Design the anticlockwise propeller, seen from above, of a 120 g toy quadcopter. It must lift 30 g at about 4,730 rpm with 3.5 mN m, and 49 g at 6,050 rpm with 5.7 mN m. It sits on a shoulder, the datum, from which a stem rises 3.5 mm; the stem is 4.47 mm across, tapers slightly and has two flats 3.4 mm apart. A 1.4 mm screw with a 2.7 mm head goes into its top. A decorative cap with a 9.7 mm spigot, 2 mm long, plugs in above and must come off with a fingernail. The next rotor's axis is 154 mm away, and a guard stands 73.8 mm from this one. Bodywork lies 3 mm below the datum within 14 mm of the axis, drops to about 6 mm below it just outside that, and rises to 0.2 mm above it under the tips. Blades will hit walls; 200,000 a year.

Hovering takes least power with a large disc, so I go to 135 mm. That leaves 19 mm to an equal neighbour and about 6 mm to the guard.

The blades are set at 22 degrees at 24 mm radius and 12 degrees at 57 mm, because the air meets them at a flatter angle where they move faster. They thin from 1.14 mm at 13 mm radius to 0.8 mm at the tip, and their trailing edges rise outward, which keeps the tips 2 mm above the bodywork. A blend of 1.4 mm spreads the load where blade meets hub.

The hub is 12 mm across and 7 mm high. Its socket takes the stem's flats with just under 0.1 mm a side, so they turn it and the screw only holds it down. The hub is cored from below to keep its walls thin.

On top, six narrow ribs grip the cap, and two notches in the rim let a nail under it. Moulded polypropylene bends in a crash and recovers.

The model, in CadQuery:

```python
"""Propeller A."""

import math
import cadquery as cq

WALL = 1.0
DRAFT = 1  # degrees, on bosses and ribs
CRUSH = 0.08
LEAD_IN = 0.3  # chamfer at the mouth of the stem's socket
CLEAR = 1.6
STEM_D = 4.6
STEM_FLATS = 3.4
PROP_D = 135
HUB_D = 12
HUB_H = 7
HUB_FLOOR = 3.5
HUB_WEB = 1.1
BLADE = [(2, 4.2, 5.6, -16.5, -6, 1.6, 1.1), (13, 7.2, 5.5, -13.8, -4, 1.25, 1.1), (24, 7.8, 5.1, -10.3, -2.2, 1.1, 0.9),
         (35, 6.9, 4.6, -7.7, -0.6, 1, 0.7), (46, 5.8, 4.2, -6, 0.7, 0.95, 0.55), (57, 4.9, 3.8, -4.7, 1.7, 0.9, 0.5),
         (68, 4.1, 3.5, -3.6, 2.5, 0.8, 0.3)]
BLADE_EDGE, BLADE_ROOT = 0.7, [(4, -2.8), (16.6, -13.2)]
ROOT_BLEND, ROOT_ANGLES = 1.4, (-33, -16, 2, 20, 38)  # the blend from blade to hub, and where round the hub it runs
SPIGOT_D = 9.7
SPIGOT_GRIP, SPIGOT_PLAY, SPIGOT_RIB = 0.11, 0.2, 1.2  # only six ribs of this width grip the spinner, with about 10 N
PRY_NOTCH = (2.6, 0.7)  # in the hub's rim, for a nail or the screwdriver
SIDES = (1, -1)


def post(d, z0, z1, draft=DRAFT):
    """A round boss or core pin, d across at z1, that grows toward z0 by its draft."""
    height, base, way = abs(z1 - z0), cq.Vector(0, 0, z0), cq.Vector(0, 0, z1 - z0)
    if not draft:
        return cq.Solid.makeCylinder(d / 2, height, base, way)
    return cq.Solid.makeCone(d / 2 + height * math.tan(math.radians(draft)), d / 2, height, base, way)


def pad(x0, x1, y0, y1, z0, z1, draft=DRAFT):
    """A rib or pocket of that plan at z1, that grows toward z0 by its draft."""
    grow = abs(z1 - z0) * math.tan(math.radians(draft))
    plans = [
        cq.Wire.makePolygon(
            [cq.Vector(x0 - g, y0 - g, z), cq.Vector(x1 + g, y0 - g, z), cq.Vector(x1 + g, y1 + g, z), cq.Vector(x0 - g, y1 + g, z)],
            close=True,
        )
        for z, g in ((z0, grow), (z1, 0))
    ]
    return cq.Solid.makeLoft(plans, True)


def lead_in(d, z, way):
    """The chamfer at the mouth of a press seat that runs from z up (1) or down (-1)."""
    return post(d - 2 * CRUSH - 0.04, z - 0.01 * way, z + 0.55 * way, 28)


def blade_line(row, lift, swell):
    """A curve from the leading to the trailing edge, lift above the camber line at its ends and swell in the middle."""
    r, y0, z0, y1, z1, _, camber = row
    return cq.Edge.makeBezier([
        cq.Vector(r, y0, z0 + lift),
        cq.Vector(r, 0.58 * y0 + 0.42 * y1, 0.58 * z0 + 0.42 * z1 + 2 * (camber + swell) - lift),
        cq.Vector(r, y1, z1 + lift),
    ])


def root_blend(blade):
    """The blend on both faces of a blade, where it meets the hub."""
    inner, outer = HUB_D / 2 - 0.2, HUB_D / 2 + ROOT_BLEND
    profiles = []
    for angle in ROOT_ANGLES:
        c, s = math.cos(math.radians(angle)), math.sin(math.radians(angle))
        upright = cq.Edge.makeLine(cq.Vector(outer * c, outer * s, -20), cq.Vector(outer * c, outer * s, 20))
        low, high = sorted(vertex.Z for vertex in upright.intersect(blade.val()).Vertices())
        profiles.append(
            cq.Workplane(cq.Plane((0, 0, 0), (c, s, 0), (s, -c, 0)))
            .moveTo(outer, high - 0.08)
            .bezier([(inner + 0.3, high + 0.1), (inner, min(high + ROOT_BLEND, HUB_H - 0.2))], includeCurrent=True)
            .lineTo(inner, max(low - ROOT_BLEND, 0.2))
            .bezier([(inner + 0.3, low - 0.1), (outer, low + 0.08)], includeCurrent=True)
            .close()
            .val()
        )
    return cq.Solid.makeLoft(profiles)


def make_propeller_a():
    """Turns anticlockwise; z = 0 is the hub's underside."""
    sections, radius, web = [], HUB_D / 2, HUB_FLOOR + HUB_WEB
    for row in BLADE:
        top, under = (blade_line(row, way * BLADE_EDGE / 2, way * row[5] / 2) for way in SIDES)
        sections.append(cq.Wire.assembleEdges([
            top,
            cq.Edge.makeLine(top.endPoint(), under.endPoint()),
            under,
            cq.Edge.makeLine(under.startPoint(), top.startPoint()),
        ]))
    (x0, y0), (x1, y1), tip = *BLADE_ROOT, PROP_D / 2
    plan = (
        cq.Workplane("XY", origin=(0, 0, -10))
        .polyline([(tip - 4, 6), (tip - 20, 12), (x0, 12), (x0, y0), (x1, y1), (x1 + 4, y1 - 3), (tip - 20, y1), (tip - 3, -5)])
        .spline([(tip - 0.6, -2.8), (tip, 0), (tip - 1, 3.2), (tip - 4, 6)], includeCurrent=True)
        .close()
        .extrude(20)
    )
    blade = cq.Workplane(obj=cq.Solid.makeLoft(sections)).intersect(plan)
    blade = blade.union(root_blend(blade))

    seat = cq.Workplane("XY", origin=(0, 0, web))
    ribs = seat.polarArray(SPIGOT_D / 2, 30, 360, 6).rect(1, SPIGOT_RIB).extrude(HUB_H)
    spigot = (
        cq.Workplane("XY", origin=(0, 0, web))
        .circle((SPIGOT_D + SPIGOT_PLAY) / 2)
        .extrude(HUB_H)
        .cut(ribs)
        .union(cq.Workplane("XY", origin=(0, 0, web)).circle((SPIGOT_D - SPIGOT_GRIP) / 2).extrude(HUB_H))
    )
    hollow = cq.Workplane(obj=post(2 * (radius - WALL), -1, HUB_FLOOR)).cut(post(STEM_D + 2 * WALL - 0.1, HUB_FLOOR + 1, -2))
    socket = cq.Workplane(obj=post(STEM_D - 0.1, -1, HUB_FLOOR, 0.6)).intersect(
        pad(-3, 3, -STEM_FLATS / 2 - 0.05, STEM_FLATS / 2 + 0.05, -1, HUB_FLOOR, 0.6)
    )

    return (
        cq.Workplane(obj=post(HUB_D - 0.15, HUB_FLOOR + HUB_WEB / 2, 0))
        .union(post(HUB_D - 0.15, HUB_FLOOR + HUB_WEB / 2, HUB_H))
        .union(blade)
        .union(blade.rotate((0, 0, 0), (0, 0, 1), 180))
        .cut(spigot)
        .cut(lead_in(SPIGOT_D, HUB_H, -1))
        .cut(post(CLEAR, 0, HUB_H, 0))
        .cut(pad(-radius - 0.2, radius + 0.2, -PRY_NOTCH[0] / 2, PRY_NOTCH[0] / 2, HUB_H + 1, HUB_H - PRY_NOTCH[1], 3))
        .cut(hollow)
        .cut(socket)  # takes the stem and its flats
        .edges()
        .filter(lambda edge: abs(edge.Center().z) < 0.01 and edge.positionAt(0.5).Length < STEM_D / 2 + 0.2)
        .chamfer(LEAD_IN)
    )


result = make_propeller_a()
```
